The mop of a floor robot hangs from two magnets, so that it clicks on by feel. This part closes the mop's hollow base and carries its half of the hangers. Datum: the base's centre, and its seat as height 0; x rearward, y to the right, in mm.

- Base: moulded in ABS, open on top, with 1.4 wide ribs level with the seat. Four run fore and aft, at y ±19 and ±56, and one crosses them at x 0. The hollow is 66.6 long, fore and aft. End rims stand 168 apart.
- The cloth's laps leave 69.6 free between them, fore and aft.
- The robot's belly is 2.9 above the seat, and the mop can ride up by 0.8.
- Hangers in the robot at (−29.5, 42) and (30, −44): round holes 8.3 wide with a funnel at the mouth, and a magnet whose face is at height 9.1.
- Matching magnets for this part: 6 across, 3 high.
- The mop weighs about 170 g, more when wet.
- Yearly need: 100,000.

Between seat and belly there is 2.9 mm, less 0.8 mm of ride, so the plate can be 2.1 mm thick at most. I make it 1.9 mm. It measures 68.6 × 167.7 mm, which fits between the laps and the rims with a little play.

It is ABS, so it can be welded to the base's ribs, which also keeps water from working in round screws. Ultrasound welds flat faces poorly, though, so the underside has a pointed ridge, 0.4 mm high and 0.8 mm wide, along the middle of each rib, to melt first. The ridge across the others stops at y ±75, so that no melt comes out at the ends. Spread over a 1.4 mm rib, the melt is about 0.11 mm thick, and 0.2 mm is free above the plate. Four 2 mm pegs underneath stand against the inner sides of the outer ribs and hold the plate in place for the weld.

Two 8 mm posts rise at the hangers. Each ends in a short cone, and its magnet stands 0.8 mm out of that, so the narrowest part enters the funnel first and the post finds the hole by itself. The magnet's face ends at 9.1 mm, so the two magnets touch and no plastic lies between them to weaken the pull. They sit in holes 2.2 mm deep and are glued in.

Solid posts, 8 mm thick on a 1.9 mm plate, would cool slowly, sink and form voids. So each has a 5 mm hole from below, 4.6 mm deep, which leaves a wall of 1.5 mm and as much under the magnet.

Everything draws straight up or down, so the mould needs no slides.

The model, in OpenSCAD:

```openscad
// Mop top, drawn where it sits in the robot: the base's centre is at x = 103.5, y = 0, and its seat at z = 9.1.

$fn = 96;
eps = 0.01;

CORE_DRAFT = 0.6;
SEAM = 0.3;
MOP_SLOTS = [[74, 42], [133.5, -44]];
MOP_SEAT = 9.1;  // this plate and the cloth's ends lie so high, between the rims
MOP_RIM_Y = 84;
MOP_TOP_X = [69.2, 137.8];
MOP_TOP_T = 1.9;
MOP_RIBS = [-56, -19, 19, 56];
MOP_POST_D = 8;
MOP_POST_Z = 18.2;
MAGNET_D = 6;
MAGNET_H = 3;
POST_WALL = 1.5;  // round a post's core, and between the core and the magnet
RIDGE_H = 0.4;  // ridges that melt first in the weld: height, and how far the one across reaches to each side
RIDGE_END = 75;

top = MOP_SEAT + MOP_TOP_T;

module rect(x0, x1, y0, y1, r) {
    offset(r = r) offset(delta = -r)
        translate([x0, y0]) square([x1 - x0, y1 - y0]);
}

// A round boss or core pin with diameter d at its tip.
module post(centre, d, root, tip, draft = CORE_DRAFT) {
    height = abs(tip - root);
    translate([centre[0], centre[1], root])
        mirror([0, 0, tip < root ? 1 : 0])
            cylinder(h = height, r1 = d / 2 + height * tan(draft), r2 = d / 2);
}

module bore(centre, d, z0, z1) {
    post(centre, d, z0, z1, 0);
}

// A sketch in x and z, extruded from y0 to y1.
module along_y(y0, y1) {
    translate([0, y1, 0]) rotate([90, 0, 0])
        linear_extrude(height = y1 - y0) children();
}

// A sketch in y and z, extruded from x0 to x1.
module along_x(x0, x1) {
    translate([x0, 0, 0]) rotate([90, 0, 90])
        linear_extrude(height = x1 - x0) children();
}

// Section of a pointed ridge under the plate, twice as wide as it is high; its root lies 0.1 inside the plate.
module weld_ridge(at) {
    half = RIDGE_H + 0.1;
    polygon([
        [at - half, MOP_SEAT + 0.1],
        [at, MOP_SEAT - RIDGE_H],
        [at + half, MOP_SEAT + 0.1]
    ]);
}

// Each post ends in a cone, and its magnet stands out of that, so that it finds the hanger's funnel
module magnet_post(centre) {
    r = MOP_POST_D / 2;
    end = MOP_POST_Z - 0.8;
    translate(centre) rotate_extrude()
        polygon([
            [0, top - 0.5],
            [r + 0.07, top - 0.5],
            [r, end - 1],
            [r - 0.5, end],
            [0, end]
        ]);
}

difference() {
    union() {
        translate([0, 0, MOP_SEAT]) linear_extrude(height = MOP_TOP_T)
            rect(MOP_TOP_X[0], MOP_TOP_X[1], SEAM / 2 - MOP_RIM_Y, MOP_RIM_Y - SEAM / 2, 2);

        for (at = MOP_SLOTS) magnet_post(at);

        // locate it between the ribs for welding
        for (x = [MOP_TOP_X[0] + 2.3, MOP_TOP_X[1] - 2.3], side = [-1, 1])
            post([x, side * (MOP_RIBS[3] - 1.9)], 2, top - 0.5, MOP_SEAT - 2);

        // The ridges are drawn as moulded; the weld melts them on the ribs
        for (y = MOP_RIBS)
            along_x(MOP_TOP_X[0] + 2, MOP_TOP_X[1] - 2) weld_ridge(y);
        along_y(-RIDGE_END, RIDGE_END) weld_ridge((MOP_TOP_X[0] + MOP_TOP_X[1]) / 2);
    }

    for (at = MOP_SLOTS) {
        bore(at, MAGNET_D + 0.1, MOP_POST_Z - MAGNET_H, MOP_POST_Z);
        // cores the posts from below
        post(at, MOP_POST_D - 2 * POST_WALL, MOP_SEAT - eps, MOP_POST_Z - MAGNET_H - POST_WALL);
    }
}
```
